Three of these posts hold a servo's mounting plate 67 mm above a 25 mm steel deck. The deck has a locating hole for each, 12.3 mm across and 11 mm deep. The plate is slid to tighten a toothed belt and then clamped from above by one M8 screw per post, which reaches 16 mm into it. The belt pulls the plate sideways with about 1.5 kN at peak, and its back runs 16 mm from the axis of the nearest post. The posts stay in place for the machine's life, inside a hood that lets some dust in. 360 are needed a year.

Each post is a short cantilever with a thread in its end. I turn it from 22 mm bright bar in S235, which welds readily to the deck.

If the three share the belt pull, each takes 500 N at 67 mm, or 33.5 N m. On 22 mm that gives 32 MPa at the foot. A thicker post would soon meet the belt; this one leaves 5 mm.

A 12 mm spigot, 10 mm long, drops into the deck's hole and places the post for welding without a jig. The shoulder above it sets the height, so the length of 67 mm is turned between two faces. The M8 thread is 20 mm deep, 4 mm more than the screw uses. Paint goes on with the deck.

The model, in CadQuery:

```python
"""Lift post."""

import math
import cadquery as cq

PITCH = {3: 0.5, 4: 0.7, 5: 0.8, 6: 1, 8: 1.25, 10: 1.5, 12: 1.75, 16: 2, 20: 2.5}
TAP_DRILL = {3: 2.5, 4: 3.3, 5: 4.2, 6: 5, 8: 6.8, 10: 8.5, 12: 10.2, 16: 14, 20: 17.5}
SPOT_FACE = 1  # milled off rolled plate where a ring, a flange or a runner block sits
PEDESTAL_H = 900
SEAT_H = 44
PILOT_H = 4
SLEW_H = 40
SEAT_Z = PEDESTAL_H - SPOT_FACE
SLEW_Z = SEAT_Z + SEAT_H
TURRET_Z, TURRET_T = SLEW_Z + SLEW_H - PILOT_H, 25
DECK = TURRET_Z + TURRET_T
MOTOR_PLATE_T = 12
LIFT_MOTOR_Z = 1083
LIFT_POST_D = 22
POST_SPIGOT = (12, 10)


def blind(body, z, d, depth):
    """Holes that end in the drill's point."""
    tip = z - depth - d / 2 / math.tan(math.radians(59))
    drill = (
        cq.Workplane("XZ")
        .polyline([(0, z), (d / 2, z), (d / 2, z - depth), (0, tip)])
        .close()
        .revolve(360, (0, 0, 0), (0, 1, 0))
    )
    return body.cut(drill)


def tapped(body, z, size, depth):
    """Blind threads, drilled three pitches deeper."""
    body = blind(body, z, TAP_DRILL[size], depth + 3 * PITCH[size])
    return body.cut(cq.Workplane("XY", origin=(0, 0, z)).circle(size / 2).extrude(-depth))


(spigot, depth), length = POST_SPIGOT, LIFT_MOTOR_Z - MOTOR_PLATE_T - DECK
post = (
    cq.Workplane("XY")
    .circle(LIFT_POST_D / 2)
    .extrude(length)
    .edges("%CIRCLE")
    .chamfer(0.5)
    .union(cq.Workplane("XY").circle(spigot / 2).extrude(-depth).faces("<Z").edges().chamfer(0.5))
)
post = tapped(post, length, 8, 20)

result = post
```
